Design the bar to which a grilling robot's utensils are clamped. The clamps fit 30 mm round stock and need at least 170 mm of free length. One end screws onto an M12 stud, 22 mm long, with thread lock, and seats on the 18 mm face round it. Utensil and food hang about 87 mm from that face and bend the bar with up to 17 N m when the robot jerks. Whatever the bar weighs comes off the robot's 6 kg payload. Hands touch it whenever utensils are changed. The yearly quantity is 2000.

Weight decides the material. At 30 mm diameter and 197 mm length the bar weighs about 0.37 kg in aluminium and would weigh 1.07 kg in steel, a sixth of the payload. Strength isn't in question: the bar bends most at the stud's face, where the 12 mm hole and the 2 mm chamfer leave a section modulus of 1650 mm³, and 17 N m gives 17,000 / 1650 = 10.3 MPa.

Drawn 6061-T6 bar already has the diameter that the clamps need, so the outside is left as it comes. The ends are faced, and 2 mm chamfers take off the edges for hands and for sliding clamps on.

The M12 thread is 25 mm deep, 3 mm more than the stud, so the bar seats on the face and not on the stud's tip. The stud's long engagement suits a thread in aluminium. The bar has no flats, so it is tightened with a strap wrench, and the thread lock keeps it from unscrewing when an off-centre utensil twists it.

The model, in build123d:

```python
"""Grilling rod."""

import math
from collections import namedtuple
from build123d import *

LEAD = 0.5
PITCH = {3: 0.5, 4: 0.7, 5: 0.8, 6: 1, 8: 1.25, 10: 1.5, 12: 1.75}
CLEAR = {3: 3.4, 4: 4.5, 5: 5.5, 10: 11}
COUNTERBORE = {CLEAR[4]: 8, CLEAR[5]: 9.5}
ROD_D = 30
ROD_LONG = 197
ROD_SCREW = 12
ROD_THREAD = 22


def level(z=0, way=1, x=0):
    """A plane at z whose normal points up (1) or down (-1)."""
    return Plane((x, 0, z), x_dir=(1, 0, 0), z_dir=(0, 0, way))


def outline(points, radius=0):
    """A face in XY through the corners (x, y) or (x, y, radius)."""
    face = Face(Wire.make_polygon([p[:2] for p in points]))
    for p in points:
        if r := p[2] if len(p) > 2 else radius:
            face = face.fillet_2d(r, [min(face.vertices(), key=lambda v: math.hypot(v.X - p[0], v.Y - p[1]))])
    return face


def moved(plane, u, v):
    return Plane(plane.from_local_coords((u, v, 0)), x_dir=plane.x_dir, z_dir=plane.z_dir)


def turned(profile, plane=Plane.XY):
    """A round solid about the plane's normal, from corners (radius, height) or (radius, height, fillet)."""
    return plane * Solid.revolve(Plane.XZ * outline(profile), 360, Axis.Z)


Holes = namedtuple("Holes", "plane spots d deep kind pitch sunk", defaults=(None, 0))


def drilled(rows):
    """What drills and taps take out. Threads are plain, at the major diameter."""
    cuts = []
    for plane, spots, d, deep, kind, pitch, sunk in rows:
        profile = [(0, 0.01), (d / 2, 0.01), (d / 2, -deep), (0, -deep)]
        if kind == "tap":
            core, floor = (d - (pitch or PITCH[d])) / 2, -deep - 2 * (pitch or PITCH[d])
            profile[3:] = [(core, -deep), (core, floor), (0, floor - 0.6 * core)]
        elif kind == "ream":
            core = d / 2 - (0.1 if d < 13 else 0.25)
            profile[3:] = [(core, -deep), (core, -deep - 1), (0, -deep - 1 - 0.6 * core)]
        elif kind == "ream to floor":
            profile[3:] = [(d / 2 - 0.25, -deep), (0, -deep - 0.6 * (d / 2 - 0.25))]
        if sunk:
            profile[1:2] = [(COUNTERBORE[d] / 2, 0.01), (COUNTERBORE[d] / 2, -sunk), (d / 2, -sunk)]
        cuts += [turned(profile, moved(plane, *spot)) for spot in spots]
    return cuts


def stepped(steps, bores=(), edge=LEAD, tip=()):
    """The half section of a turned piece from its outside steps and its bores, each (diameter, from, to) in rising z; its outer edges are chamfered.
    tip: the corners of a stud or a recess on a solid piece's last face."""
    out = [(d / 2, z) for d, a, b in steps for z in (a, b)]
    inner = [(d / 2, z) for d, a, b in bores for z in (a, b)] or [(0, out[0][1]), (0, out[-1][1])]
    ring, profile = out + inner[::-1], []
    for before, p, after in zip(ring[-1:] + ring, ring, ring[1:] + ring[:1]):
        a, b = Vector(*before) - Vector(*p), Vector(*after) - Vector(*p)
        cut = min(edge, 0.4 * a.length, 0.4 * b.length) if p[0] and a.cross(b).Z < 0 else 0
        profile += [tuple(Vector(*p) + way.normalized() * cut)[:2] for way in (a, b)] if cut else [p]
    return [*profile[:-2], *tip, profile[-1]] if tip else profile


def half(profile):
    return Plane.XZ * outline(profile)


ROD = stepped([(ROD_D, 0, ROD_LONG)], edge=2)
ROD_HOLE = Holes(level(0, -1), [(0, 0)], ROD_SCREW, ROD_THREAD + 3, "tap")

with BuildPart() as part:
    revolve(half(ROD), Axis.Z)
    add(drilled([ROD_HOLE]), mode=Mode.SUBTRACT)

result = part.part
```
